We need a punch for 60 mm round holes in mild steel, 1,000 a year. The cut takes 200 kN in 3 mm sheet; stripping pulls with up to 6.05 kN. Customers regrind it by at least 7 mm.

Heights are from the holder's lower face, which backs the punch. The holder has a centring bore 32 mm wide and 6.5 mm deep. An M12 screw comes down its axis to 9.5 mm below the face. With the holder's key at 0 degrees, anticlockwise from above, a keyway 6.04 mm wide and 9 mm deep lies at 180 degrees and a 3.5 mm oil outlet at 45, both at 36 mm radius.

Holder and punch slide in an 89 mm bore, and the edge may move under 0.1 mm sideways. At rest the stripper plate's lower face is 45 mm down, and the tip stays 1.4 mm inside. The plate's hole is 60.5 mm; its top comes within 13.25 mm of the holder at worst. The stroke is 11 mm, and the whole edge must pass 1 mm beyond the sheet. The holder screws down by up to 8 mm to make up for regrinding.

The tip belongs 45 - 1.4 = 43.6 mm below the holder. I turn the punch from M2 high-speed steel, tap it, then harden and grind it; M2 keeps its edge through many hits.

A flat face would cut its whole rim at once. A 2 degree rooftop bevel lets the outer edge enter 30 x tan 2° = 1.05 mm after the ridge. A 3 mm sheet then needs 1.4 + 1.05 + 3 + 1 = 6.45 mm of the 11 mm stroke.

The flank has 0.25 degrees of back taper to ease stripping. Grinding off 7 mm makes the hole only 0.06 mm smaller.

An 88.97 mm flange slides in the bore and guides the point. At 8 mm thick it stays 5 mm off the stripper plate. The cut passes straight up into the holder around the 32 mm bore, at about 100 MPa, and a 3 mm radius eases the corner under the flange.

The 31.96 mm shank is 6 mm high, so the flange seats first. The M12 thread engages 15.5 mm. The flange has a 6 mm hole for a locating dowel and a 4 mm oil hole.

The part in FreeCAD (millimetres):

```python
"""Punch, tip down: z = 0 is the ridge of the cutting face, z = PUNCH_H the holder's lower face; the holder's key lies towards +x."""

from math import cos, radians, sin, tan
import FreeCAD as App
import Part
from FreeCAD import Vector

CLOSE = 0.03
FIT = 0.04
EDGE = 0.5
PITCH = {3: 0.5, 4: 0.7, 5: 0.8, 12: 1.75, 14: 2}  # ISO metric coarse
GUIDE_BORE = 89
PUNCH_D = 60
PUNCH_H = 43.6
PUNCH_FILLET = 3
SHEAR, BACK_TAPER = 2, 0.25  # degrees: rooftop bevel of the cutting face, flank relief that eases stripping
PUNCH_FLANGE_D, PUNCH_FLANGE_T = GUIDE_BORE - CLOSE, 8  # slides in the bore
PUNCH_ROOT_D = PUNCH_D - 2 * (PUNCH_H - PUNCH_FLANGE_T) * tan(radians(BACK_TAPER))
SHANK_D, SHANK_H = 32, 6
PUNCH_PIN_D = 6
PUNCH_PIN_R = 36
DRAWBOLT = 12
DRAWBOLT_TAP = 19
OIL_D = 4
OIL_AT = 45
OIL_R = 36


def polar(r, angles):
    return [(r * cos(radians(a)), r * sin(radians(a))) for a in angles]


def disc(d, low, high, x=0, y=0):
    return Part.makeCylinder(d / 2, high - low, Vector(x, y, low))


def rims(part, *circles):
    """The circular edges of those (diameter, height)."""
    return [e for e in part.Edges if isinstance(e.Curve, Part.Circle) for d, z in circles
            if abs(2 * e.Curve.Radius - d) < 1e-3 and abs(e.Curve.Center.z - z) < 1e-3]


def tapped_hole(size, depth):
    """A blind thread, drilled two pitches deeper."""
    thread = disc(size, -depth, 0)
    drill = disc(size - PITCH[size], -depth - 2 * PITCH[size], 0)
    return thread.fuse(drill).removeSplitter()


under, top = PUNCH_H - PUNCH_FLANGE_T, PUNCH_H + SHANK_H
punch = Part.makeCone(PUNCH_D / 2, PUNCH_ROOT_D / 2, under)
punch = punch.fuse(disc(PUNCH_FLANGE_D, under, PUNCH_H))
punch = punch.fuse(disc(SHANK_D - FIT, PUNCH_H, top)).removeSplitter()

# the cutting face is a shallow roof with its ridge along x
rise = PUNCH_D * tan(radians(SHEAR))
bevel = Part.Face(Part.makePolygon([
    Vector(-PUNCH_D, 0, 0),
    Vector(-PUNCH_D, PUNCH_D, rise),
    Vector(-PUNCH_D, PUNCH_D, -PUNCH_D),
    Vector(-PUNCH_D, -PUNCH_D, -PUNCH_D),
    Vector(-PUNCH_D, -PUNCH_D, rise),
    Vector(-PUNCH_D, 0, 0),
])).extrude(Vector(2 * PUNCH_D, 0, 0))
punch = punch.cut(bevel)

punch = punch.makeFillet(PUNCH_FILLET, rims(punch, (PUNCH_ROOT_D, under)))
punch = punch.makeFillet(EDGE, rims(punch, (SHANK_D - FIT, PUNCH_H)))
punch = punch.makeChamfer(
    EDGE, rims(punch, (PUNCH_FLANGE_D, under), (PUNCH_FLANGE_D, PUNCH_H), (SHANK_D - FIT, top)))

punch = punch.cut(tapped_hole(DRAWBOLT, DRAWBOLT_TAP).translated(Vector(0, 0, top)))
punch = punch.cut(disc(PUNCH_PIN_D, 0, top, -PUNCH_PIN_R))
punch = punch.cut(Part.makeCone(PUNCH_PIN_D / 2, PUNCH_PIN_D / 2 + EDGE, EDGE,
                                Vector(-PUNCH_PIN_R, 0, PUNCH_H - EDGE)))
for x, y in polar(OIL_R, [OIL_AT]):
    punch = punch.cut(disc(OIL_D, 0, top, x, y))

result = punch
Part.show(result)
```
